- Joins a force sensor to a robot's tool flange; 100 a year.
- Datum: the flange's face and centre; angles from x.
- Flange side: a recess 100 mm across and 8 deep; six M10 threads on a 160 mm circle at 0°, 60° and so on; a hole for a 10 mm pin at 90° on the same circle.
- Sensor side: the sensor is 156 mm across, with a spigot of 39.96 x 5 mm. Six M8 screws come up through it on a 124 mm circle, at 30°, 90° and so on, and stand out 14 mm.
- A hose bracket is also fixed on that side by two M6 screws at (±20, -90).
- Load: 1,000 N along the axis, up to 318 mm off centre.
- Its mass counts against the robot's payload.

The trouble is that the flange screws at 80 mm radius lie partly under the sensor, which reaches 78. So their heads must vanish. Counterbores 12 mm deep take the 10 mm heads, and the adapter goes on before the sensor.

That sets the thickness. 28 mm leaves 16 mm under the heads, and holds M8 threads 17 mm deep for screws that enter by 14. The sensor's screws sit midway between the others, so the holes keep clear of each other.

A boss of 99.96 mm, 6 high, centres the piece in the flange's recess without touching its floor. A 40 mm bore takes the sensor's spigot.

The outside is 200 mm, which just takes in the bracket's screws. In 6061 the disc weighs about 2.3 kg, where steel would be near 7. It is round, so it is turned from bar; the counterbores are milled, and the holes drilled in a jig.

CAD program (CadQuery, mm):

```python
"""Sensor adapter."""

import math
import cadquery as cq


def circle(d, angles, at=(0, 0)):
    """Spots on a circle."""
    return [(at[0] + d / 2 * math.cos(math.radians(a)), at[1] + d / 2 * math.sin(math.radians(a))) for a in angles]


def spread(count, first=0.0):
    return [first + 360 / count * k for k in range(count)]


PITCH = {6: 1, 8: 1.25}
CLEAR = {10: 11}
COUNTERBORE = {10: 18}
POINT = 118  # of a twist drill
LEAD = 0.8  # lead-in chamfers
SLIP = 0.04
FLANGE_PILOT = (100, 8)
ADAPTER_D = 200
ADAPTER_LOW = -28
SENSOR_PILOT = 40
SENSOR_SCREWS = circle(124, spread(6, 30))
BRACKET_SCREWS = [(-20, -90), (20, -90)]
TOOL_PIN = (10, 20)
ADAPTER_SEAT = ADAPTER_LOW + 12
ADAPTER_SCREWS = circle(160, spread(6))
ADAPTER_PIN = (0, 80)


def drilled(d, depth, drill, deep):
    """The cutter of a blind hole from the origin up: `d` to `depth`, and the drill that goes first."""
    tip = drill / 2 / math.tan(math.radians(POINT / 2))
    return (
        cq.Workplane("XZ")
        .polyline([(0, 0), (d / 2, 0), (d / 2, depth), (drill / 2, depth), (drill / 2, deep), (0, deep + tip)])
        .close()
        .revolve(360, (0, 0), (0, 1))
    )


def tapped(size, depth):
    return drilled(size, depth, size - PITCH[size], depth + 2 * PITCH[size])


# Turned piece
piece = (
    cq.Workplane("XY", origin=(0, 0, ADAPTER_LOW))
    .circle(ADAPTER_D / 2)
    .extrude(-ADAPTER_LOW)
    .edges("%CIRCLE")
    .chamfer(LEAD)
)
pilot = (
    cq.Workplane("XY")
    .circle((FLANGE_PILOT[0] - SLIP) / 2)
    .extrude(6)
    .faces(">Z")
    .edges()
    .chamfer(LEAD)
)
piece = (
    piece.union(pilot)
    .faces(">Z")
    .workplane(origin=(0, 0, 6))
    .hole(SENSOR_PILOT)
    .edges("%CIRCLE")
    .edges(cq.selectors.RadiusNthSelector(0))
    .chamfer(LEAD)
)

# Flange screws
piece = (
    piece.copyWorkplane(cq.Workplane("XY", origin=(0, 0, ADAPTER_LOW)))
    .pushPoints(ADAPTER_SCREWS)
    .circle(COUNTERBORE[10] / 2)
    .cutBlind(ADAPTER_SEAT - ADAPTER_LOW)
    .copyWorkplane(cq.Workplane("XY", origin=(0, 0, ADAPTER_LOW)))
    .pushPoints(ADAPTER_SCREWS)
    .circle(CLEAR[10] / 2)
    .cutBlind(-ADAPTER_LOW + 0.5)
)

# Sensor screws
for x, y in SENSOR_SCREWS:
    piece = piece.cut(tapped(8, 17).translate((x, y, ADAPTER_LOW)))

# Pin hole
pin_depth = TOOL_PIN[1] / 2 + 2
pin_hole = drilled(TOOL_PIN[0], pin_depth, TOOL_PIN[0] - 0.3, pin_depth + 0.5)
piece = piece.cut(pin_hole.rotate((0, 0, 0), (1, 0, 0), 180).translate((*ADAPTER_PIN, 0)))

# Hose bracket screws
for x, y in BRACKET_SCREWS:
    piece = piece.cut(tapped(6, 14).translate((x, y, ADAPTER_LOW)))

result = piece
```
